On each folding arm of a spraying drone a sprung pin locks the joint. The user pulls it out by this piece, often in wet gloves.

Measure from the end of the boss that the pin comes out of. That end is left as forged: it slopes back 3° each way from the parting line, a low ridge through the hole's middle, and the ridge is the datum. The boss is 14 mm across with a 4.2 mm hole. With the pin home, its 4 mm stem ends flush with the ridge, and an M3 thread stands out 7 mm, the first 1.3 mm of it plain relief. Our piece screws on there and rests on the boss, which stops the spring from pushing the pin in too far. Travel is 6 mm and the pull reaches about 10 N. It gets splashed with farm chemicals, and thread locker will hold it. 6,000 a year.

Ten newtons is little, but wet gloves need something to hook behind. So the knob is a head on a neck: 13 mm across for grip, then 8 mm across for the 4 mm next to the boss. Fingertips get 2.5 mm of overhang to pull on, and the head's rim is knurled.

The neck's end face is wider than the boss's 4.2 mm hole, so it lands on the ridge at both sides of the hole and stops the pin. The boss's draft leaves up to 0.2 mm open under the rest of the face, which does no harm at 10 N. Total height is 10 mm.

An M3 thread runs right through. The pin's thread stands out only 7 mm, so it never bottoms, and the knob always seats against the stem's shoulder.

It is round throughout, so I turn it from 6061-T6 bar: profile, knurl, drilling and tapping in one chucking, then the crown after parting off. Edges are chamfered so as not to cut gloves.

CAD program (FreeCAD, mm):

```python
"""Lock knob."""

import FreeCAD as App
import Part
from FreeCAD import Vector

KNOB_D = 13
KNOB_H = 10
KNOB_OUTLINE = [(3.7, 0), (4, 0.3), (4, 4), (KNOB_D / 2 - 0.5, 4), (KNOB_D / 2, 4.5), (KNOB_D / 2, KNOB_H - 1), (KNOB_D / 2 - 1, KNOB_H)]


def make_lock_knob():
    """Its knurl is not drawn"""
    outline = [(1.5, 0), *KNOB_OUTLINE, (1.5, KNOB_H), (1.5, 0)]
    profile = Part.Face(Part.makePolygon([Vector(x, 0, z) for x, z in outline]))
    return profile.revolve(Vector(0, 0, 0), Vector(0, 0, 1), 360)


result = make_lock_knob()
Part.show(result)
```
